Design the upright that closes the outer end of a wheelchair's tubular wheel arm. Two parallel steel tubes, both 22 mm outside with a 2 mm wall, reach it from the same side, the upper 82 mm above the lower, axis to axis. The lower tube's end is already notched to fit a 22 mm round. The upper one ends in a 45 degree cut and must turn the corner smoothly. The upright's lower end stays open for a push-in plug made for 22 mm tube with a 1 to 2 mm wall. Allow for 65 N m of bending when the wheel hits a bump. The arm is painted and used indoors; 80 are needed a year.

Both neighbours are 22 × 2 mm steel tube, so the post is cut from the same S355 stock. That matches the notch below and the corner above, and adds no new size to the rack.

The top is sawn at 45 degrees to make a mitre with the upper tube. The bottom is a plain square cut, since the notch is in the lower tube.

The post runs 18 mm below the lower tube's axis. That tube reaches 11 mm down, so 7 mm of plain wall is left for the weld all round, and the plug's seat stays clear of the bead. Along its axis the post is 100 mm long.

A 22 × 2 mm tube has a section modulus of 577 mm³, so 65 N m gives 113 MPa, about a third of yield.

The model, in FreeCAD:

```python
"""End post, where it lies in the arm: the origin is the arm's pivot, on the lower tube's axis, x runs out along that tube and z up."""

import FreeCAD as App
import Part
from FreeCAD import Vector

TUBE_D, TUBE_WALL = 22, 2
END_POST_U = 280
GUARD_W = 82
END_POST_FOOT = -18
Z = Vector(0, 0, 1)


def tube(start, way, length):
    outside = Part.makeCylinder(TUBE_D / 2, length, start, way)
    bore = Part.makeCylinder(TUBE_D / 2 - TUBE_WALL, length, start, way)
    return outside.cut(bore)


# the waste above the 45 degree mitre
REACH = 2 * TUBE_D
END_MITRE = Part.Face(Part.makePolygon([
    Vector(END_POST_U - REACH, -TUBE_D, GUARD_W - REACH),
    Vector(END_POST_U + REACH, -TUBE_D, GUARD_W + REACH),
    Vector(END_POST_U - REACH, -TUBE_D, GUARD_W + REACH),
    Vector(END_POST_U - REACH, -TUBE_D, GUARD_W - REACH),
])).extrude(Vector(0, 2 * TUBE_D, 0))

piece = tube(Vector(END_POST_U, 0, END_POST_FOOT), Z, GUARD_W - END_POST_FOOT + TUBE_D)
piece = piece.cut(END_MITRE)

result = piece
Part.show(result)
```
